Two of these hold the root of each rotor-carrying tube between the two body plates of a spraying drone.
- The tube is 25 mm outside. Its axis lies midway between the plates, whose inner faces are 40 mm apart.
- Measured across from the tube axis, both plates have a 5.03 mm dowel hole at 0 and 3.4 mm screw holes at 14 mm on each side. The upper plate also has a 7 mm key hole at 23.5 mm on one side.
- The two clamps on a tube stand 40 mm apart along it. Together they pass 65 N m of bending into the plates, as 1.5 kN in the plane of each.
- At the inner clamp, a 5 mm pin from above must reach into the tube.
- The tube slides in freely and is gripped after the plates are closed.
- Damp air with traces of spray.
- 1,600 a year.

The clamp must locate between two plates and still close on a tube. I mill it from 6061-T6, 12 mm thick, since a die for this small block would compete with cheap machining.

The bore is 25.15 mm with a 0.5 mm lead-in at each end. A 1.5 mm slit opens one side. Its M3 pinch screw sits under the key hole, 23.5 mm out. Opposite the slit the wall is thinned to 2.9 mm, so that the clamp flexes there.

M3 threads 7.5 mm deep meet the plate screws. A 4.98 mm hole on the axis takes a pressed dowel at each end. Two dowels share 1.54 kN, so each bears 0.77 kN. Over 7 mm of engagement that is 22 MPa. The hole runs through into the bore, so the same clamp also takes the pin that keys the tube.

CAD program (build123d, mm):

```python
"""Tube clamp. The tube runs along x. A dowel in each end locates the clamp and carries the arm's moment into the plates."""

from build123d import *

TUBE = 25
SOCKET_WALL = 3
SOCKET_PLAY = 0.15
LEAD_IN = 0.5
SLIT = 1.5
CLEARANCE = {3: 3.4, 4: 4.5, 5: 5.5}
PITCH = {3: 0.5, 4: 0.7, 5: 0.8, 6: 1, 10: 1}
HEAD_SEAT = {3: 6.5, 4: 8}
DECK_GAP = 40
CLAMP_THICK = 12
CLAMP_SCREW = 14
CLAMP_PINCH = 23.5
CLAMP_FAR = 28
CLAMP_THREAD = 7.5
CLAMP_HEAD = 8
DOWEL = 5
DOWEL_PRESS = 0.02
BASE = (Align.CENTER, Align.CENTER, Align.MIN)
UP, DOWN = (0, 0, 1), (0, 0, -1)


def outline(corners):
    """A polygon of (x, y) or (x, y, corner radius)."""
    with BuildSketch() as sketch:
        Polygon(*[c[:2] for c in corners], align=None)
        for x, y, radius in (c for c in corners if len(c) == 3):
            fillet(sketch.vertices().sort_by_distance((x, y, 0))[0], radius)
    face = sketch.sketch.face()
    return face if face.normal_at().Z > 0 else -face


def both_sides(half):
    """The corners of an outline that is symmetric about x."""
    return half + [(x, -y, *radius) for x, y, *radius in reversed(half) if y]


def rod(at, way, d, length, mode=Mode.ADD):
    with Locations(Plane(origin=at, z_dir=way)):
        Cylinder(d / 2, length, align=BASE, mode=mode)


def hole(at, way, d, depth):
    rod(at, way, d, depth, Mode.SUBTRACT)


def tapped(at, way, size, depth):
    """A blind thread, with its core hole three pitches deeper."""
    hole(at, way, size, depth)
    hole(at, way, size - PITCH[size], depth + 3 * PITCH[size])


def block(x, y, z, mode=Mode.ADD):
    with Locations((sum(x) / 2, sum(y) / 2, sum(z) / 2)):
        Box(abs(x[1] - x[0]), abs(y[1] - y[0]), abs(z[1] - z[0]), mode=mode)


def lead_in(at, way, d, size=LEAD_IN):
    with Locations(Plane(origin=at, z_dir=way)):
        Cone(d / 2 + size, d / 2, size, align=BASE, mode=Mode.SUBTRACT)


half, waist = DECK_GAP / 2, TUBE / 2 + SOCKET_WALL
lip = CLAMP_SCREW + 4
shape = [(CLAMP_FAR, CLAMP_HEAD, 2), (lip, CLAMP_HEAD, 3.1), (lip, half), (-lip, half), (-lip, half - CLAMP_THREAD - 2, 3), (-waist, 4, 6)]
with BuildPart() as part:
    extrude(Plane.YZ * outline(both_sides(shape)), CLAMP_THICK / 2, both=True)
    hole((-CLAMP_THICK, 0, 0), (1, 0, 0), TUBE + SOCKET_PLAY, 2 * CLAMP_THICK)
    for side in (1, -1):
        lead_in((side * CLAMP_THICK / 2, 0, 0), (-side, 0, 0), TUBE + SOCKET_PLAY)
    hole((0, 0, -half), UP, DOWEL - DOWEL_PRESS, DECK_GAP)
    block((-CLAMP_THICK, CLAMP_THICK), (0, CLAMP_FAR), (-SLIT / 2, SLIT / 2), Mode.SUBTRACT)
    for y in (CLAMP_SCREW, -CLAMP_SCREW):
        tapped((0, y, half), DOWN, 3, CLAMP_THREAD)
        tapped((0, y, -half), UP, 3, CLAMP_THREAD)
    hole((0, CLAMP_PINCH, 0), UP, CLEARANCE[3], half)
    hole((0, CLAMP_PINCH, CLAMP_HEAD - 0.5), UP, HEAD_SEAT[3], half)
    hole((0, CLAMP_PINCH, 0), DOWN, 3, half)

result = part.part
```
